A single-cylinder diesel of about 175 kg stands on two cross members in the hull of a tracked sprayer. You are designing that cross member; we need 600 a year.

It spans the 440 mm between the hull's steel side plates. Measured from the middle of the span, the engine's M14 bolts stand at 165 to the right and 45 to the left. The engine's feet are flat underneath and 80 mm long in the direction of travel. Their slots let the engine slide that way to tighten its belts, so the bolts themselves stay put. The bolts go in from below.

The engine reaches far out behind the rear cross member, which carries about 85% of its weight; both are made alike. With shaking and rough ground counted at 3 g, the left bolt there presses down with 3.4 kN and the right one with 1.0 kN. There is 65 mm of height below the feet. Mud and water get everywhere.

I need a flat seat above, room for bolt heads below, and stiffness between two welded ends. A channel lying with its back up gives all three: 80 wide to match the feet, 40 deep, so it stays well inside the 65 mm. Nothing pools in it, because it is open downward.

It is S235 channel, sawn to 440 and drilled; no bending or tooling is needed. Two 15.5 mm holes take the M14 bolts, and their heads sit between the legs.

The worst section is at the left bolt, where the hole also weakens the back. Taken as simply supported, the left end's reaction is (3.4 × 265 + 1.0 × 55) / 440 = 2.17 kN, which at 175 mm gives 380 N m. With a 4 mm wall the section there has a modulus of about 3,130 mm³, so the leg tips bear 121 MPa, about half of the steel's yield of 235 MPa. At rest they bear 40 MPa, and the shaking swings that by 81 MPa either way. As-rolled mild steel stands a swing of about 130 MPa for good, so that is low enough for a part that an engine shakes all day.

The model, in build123d:

```python
"""Engine bearer, drawn upside down: its back lies on z = 0 and its legs point up.
x runs to the machine's left from the middle of the span."""

import math
from build123d import *

HULL_X = 225
RAIL_T = 5
BEARER = (80, 40, 2 * (HULL_X - RAIL_T))
ENGINE_BEARER_T = 4
ENGINE_FEET = ((-165, 45), (280, 600))
CUT = Mode.SUBTRACT
LEFT = (1, 0, 0)
REAR = (0, 1, 0)
UP = (0, 0, 1)


def contour(points, closed=True):
    """A wire through corners (u, v) or (u, v, radius)."""
    spots, corners, edges = [Vector(*p[:2]) for p in points], [], []
    for k, p in enumerate(points):
        here = spots[k]
        if len(p) < 3 or not p[2]:
            corners.append((here, None, here))
            continue
        a, b = (spots[k - 1] - here).normalized(), (spots[(k + 1) % len(spots)] - here).normalized()
        half = math.acos(a.dot(b)) / 2
        corners.append((here + a * (p[2] / math.tan(half)), here + (a + b).normalized() * (p[2] / math.sin(half) - p[2]), here + b * (p[2] / math.tan(half))))
    for k, (start, middle, end) in enumerate(corners):
        if middle is not None:
            edges.append(Edge.make_three_point_arc(start, middle, end))
        onward = corners[(k + 1) % len(corners)][0]
        if (closed or k + 1 < len(corners)) and (onward - end).length > 1e-6:
            edges.append(Edge.make_line(end, onward))
    return Wire(edges)


def rect(u0, u1, v0, v1, r=0):
    return [(u0, v0, r), (u1, v0, r), (u1, v1, r), (u0, v1, r)]


def sketch(points, axis="Z", at=0):
    """A face square to the axis; its corners are (y, z), (x, z) or (x, y)."""
    plane = {"X": Plane.YZ.offset(at), "Y": Plane.XZ.offset(-at), "Z": Plane.XY.offset(at)}[axis]
    return plane * Face(contour(points))


def prism(points, axis, start, end, mode=Mode.ADD):
    extrude(sketch(points, axis, min(start, end)), abs(end - start), dir={"X": LEFT, "Y": REAR, "Z": UP}[axis], mode=mode)


def on_axis(axis, along, u, v):
    return {"X": (along, u, v), "Y": (u, along, v), "Z": (u, v, along)}[axis]


def cylinder(d, start, end):
    way = Vector(end) - Vector(start)
    return Solid.make_cylinder(d / 2, way.length, Plane(start, z_dir=way))


def boss(d, axis, start, end, *spots, mode=Mode.ADD):
    add([cylinder(d, on_axis(axis, start, *p), on_axis(axis, end, *p)) for p in spots or [(0, 0)]], mode=mode)


def holes(d, axis, start, end, *spots):
    boss(d, axis, start, end, *spots, mode=CUT)


wall = ENGINE_BEARER_T
hole = 15.5
spots = ENGINE_FEET[0]

w, h, length = BEARER
with BuildPart() as piece:
    prism(rect(-w / 2, w / 2, 0, h), "X", -length / 2, length / 2)
    prism(rect(wall - w / 2, w / 2 - wall, wall, h), "X", -length / 2, length / 2, CUT)
    holes(hole, "Z", 0, wall, *[(x, 0) for x in spots])

result = piece.part
```
